- Carries the head and roof of a serving robot from its two front uprights, out over the top tray.
- Datum: x rearward from the robot's centre, z from the floor.
- Uprights: centred at x = -236, outer faces at y = ±65. M6 threads at z = 996 and 1040, 5 mm dowels at z = 1006 and 1030.
- Head cover: screw bosses end at z = 1236, at (-66, ±48) and (100, ±48).
- A ceiling camera with a 14 mm barrel looks up at x = -24. Two M3 screws at y = ±14 hold it under the roof plate. The stop button's body and nut pass at x = 58 and need a 34 mm hole.
- Keep above and ahead of the tray-side liner: it runs near (-181, 1096), (-156, 1140), (-116, 1183), (-53, 1212), then level.
- A screen leans back 40 degrees through (-212, 1172) and is 14 deep.
- A neck plate of 1.5 mm steel, 130 wide, is stitch welded (TIG) between the frame's sides, along the liner from (-212, 1057) to just short of the roof plate.
- Load: 150 N down on the stop button.
- 5,000 a year.

The slap acts 294 mm behind the uprights, so the neck sees 150 x 0.294 = 44 N m while squeezed between screen and liner. Upright cheeks use that narrow space best, as their depth lies along the bending.

I fold a level roof plate and two curved cheeks from one 2.5 mm sheet. The cheeks are 130 mm apart inside and slip over the uprights. Where they meet the roof plate they are only 16 mm deep: 150 N x 134 mm on 213 mm³ is 94 MPa. S355 leaves a good reserve for the head's weight and for jolts.

The lower dowel fits a reamed hole and the upper one an upright slot of 7 x 5.1 mm. So the head's height and lean are fixed, and a small error in pitch doesn't jam it.

The long curved outline is laser-cut, as this volume hardly pays for a blanking die of that size. Zinc plating follows any welding.

The model, in build123d:

```python
"""Head frame."""

from functools import cache
from math import radians
from types import SimpleNamespace
from build123d import *

SIDES = (-1, 1)  # left, right
CROWN_X = -24
CEILING_HOLES = (-14, 14)
STOP_X = 58
HEAD_FRAME_Z, HEAD_FRAME_T, HEAD_BOLT_Z, HEAD_DOWEL_Z = 1236, 2.5, (996, 1040), (1006, 1030)
HEAD_FRAME_BOSSES = [(x, y) for x in (-66, 100) for y in (-48, 48)]
DOWEL = (5, 8)
DOWEL_SLOT = (7, 5.1)  # of each pair of dowels, the second lies in a slot that points at the first
UPRIGHT_X, UPRIGHT_Y, UPRIGHT = 236, 55, (40, 20)
UPRIGHT_SIDE = UPRIGHT_Y + UPRIGHT[1] / 2


def outline(corners):
    """A flat face through corners (x, y) or (x, y, radius)."""
    area = sum(a[0] * b[1] - a[1] * b[0] for a, b in zip(corners, corners[1:] + corners[:1]))
    face = Face(Wire.make_polygon([c[:2] for c in corners[::1 if area > 0 else -1]]))
    for x, y, radius in (c for c in corners if len(c) == 3):
        face = face.fillet_2d(radius, [face.vertices().sort_by_distance((x, y, 0))[0]])
    return face


def box(x0, x1, y0, y1, *radius):
    return [(x0, y0, *radius), (x1, y0, *radius), (x1, y1, *radius), (x0, y1, *radius)]


class Sheet:
    """A piece of sheet metal: flat panels joined by bends whose inner radius is the thickness.
    holes are (x, y, diameter), and so are drills, taps and reams, which follow the bending;
    windows are (x, y, length, width, corner radius)."""

    K = 0.38

    def __init__(self, thickness):
        self.t, self.panels, self.bends = thickness, [], []

    def panel(self, shape, at=Location(), flat=Location(), holes=(), windows=(), drills=(), taps=(), reams=()):
        with BuildSketch() as sketch:
            add(shape if isinstance(shape, Face) else outline(shape))
            for x, y, d in holes:
                with Locations((x, y)):
                    Circle(d / 2, mode=Mode.SUBTRACT)
            for x, y, *size in windows:
                with Locations((x, y)):
                    RectangleRounded(*size, mode=Mode.SUBTRACT)
        self.panels.append(SimpleNamespace(face=sketch.face(), at=at, flat=flat, drills=drills, taps=taps, reams=reams))
        return self.panels[-1]

    def flange(self, parent, middle, heading, width, angle, shape, **cuts):
        """Bends a panel up (or down) from the parent's edge. Its own y runs away from the bend; a number as shape is its length."""
        edge = Location((*middle, 0), heading - 90)
        centre = 2 * self.t if angle > 0 else -self.t
        allowance = radians(abs(angle)) * (1 + self.K) * self.t
        self.bends.append(SimpleNamespace(at=parent.at * edge, flat=parent.flat * edge, width=width, angle=angle, centre=centre, allowance=allowance))
        fold = Pos(0, 0, centre) * Rot(angle, 0, 0) * Pos(0, 0, -centre)
        shape = shape if isinstance(shape, list) else box(-width / 2, width / 2, 0, shape)
        return self.panel(shape, parent.at * edge * fold, parent.flat * edge * Pos(0, allowance), **cuts)

    def folded(self):
        with BuildPart() as piece:
            for panel in self.panels:
                extrude(panel.at * panel.face, self.t, Plane(panel.at).z_dir)
                for x, y, d in (*panel.drills, *panel.taps, *panel.reams):
                    with Locations(panel.at * Pos(x, y, self.t / 2)):
                        Cylinder(d / 2, self.t, mode=Mode.SUBTRACT)
            for bend in self.bends:
                section = Plane.XZ * outline(box(-bend.width / 2, bend.width / 2, 0, self.t))
                add(bend.at * Solid.revolve(section, abs(bend.angle), Axis((0, 0, bend.centre), (bend.angle, 0, 0))))
        return piece.part


def sized(points, d):
    return [(x, y, d) for x, y in points]


def side_cheek(sheet, web, x0, x1, width, angle, side, cheek, **cuts):
    """Bends a cheek from one of the web's long edges. The cheek and its cuts are given as seen from the side, in x and z."""
    start, way = web.at.position.Z + (2 * sheet.t if angle > 0 else -sheet.t), 1 if angle > 0 else -1
    local = lambda rows: [(side * (x - (x0 + x1) / 2), way * (z - start), *more) for x, z, *more in rows]
    sheet.flange(web, ((x0 + x1) / 2, side * (width / 2 - 2 * sheet.t)), side * 90, x1 - x0, angle, local(cheek), **{kind: local(rows) for kind, rows in cuts.items()})


def channel(sheet, web, x0, x1, width, angle, cheek, **cuts):
    for side in SIDES:
        side_cheek(sheet, web, x0, x1, width, angle, side, cheek, **cuts)


def head_frame_sheet():
    sheet, x0, x1 = Sheet(HEAD_FRAME_T), -76, 110
    half, root, foot = UPRIGHT_SIDE - sheet.t, HEAD_FRAME_Z - 2 * sheet.t, HEAD_BOLT_Z[0] - 10
    holes = sized(HEAD_FRAME_BOSSES, 4) + [(CROWN_X, 0, 15), (STOP_X, 0, 34), *((CROWN_X, y, 3.4) for y in CEILING_HOLES)]
    web = sheet.panel(box(x0, x1, -half, half), Pos(0, 0, HEAD_FRAME_Z - sheet.t), holes=holes)
    cheek = [(x1, root), (x0, root), (-130, 1222, 20), (-205, 1140, 40), (-250, 1065, 20), (-250, foot, 4), (-217, foot, 4), (-215, 1035, 40), (-196, 1097, 60), (-164, 1150, 60), (-122, 1194, 60), (-65, 1219, 60), (x1, 1219, 4)]
    channel(sheet, web, x0, x1, 2 * (UPRIGHT_SIDE + sheet.t), -90, cheek, holes=[(-UPRIGHT_X, z, 6.6) for z in HEAD_BOLT_Z],
            windows=[(-UPRIGHT_X, HEAD_DOWEL_Z[1], *DOWEL_SLOT[::-1], DOWEL[0] / 2)], reams=[(-UPRIGHT_X, HEAD_DOWEL_Z[0], DOWEL[0])])
    return sheet


@cache
def make_head_frame():
    return head_frame_sheet().folded()


result = make_head_frame()
```
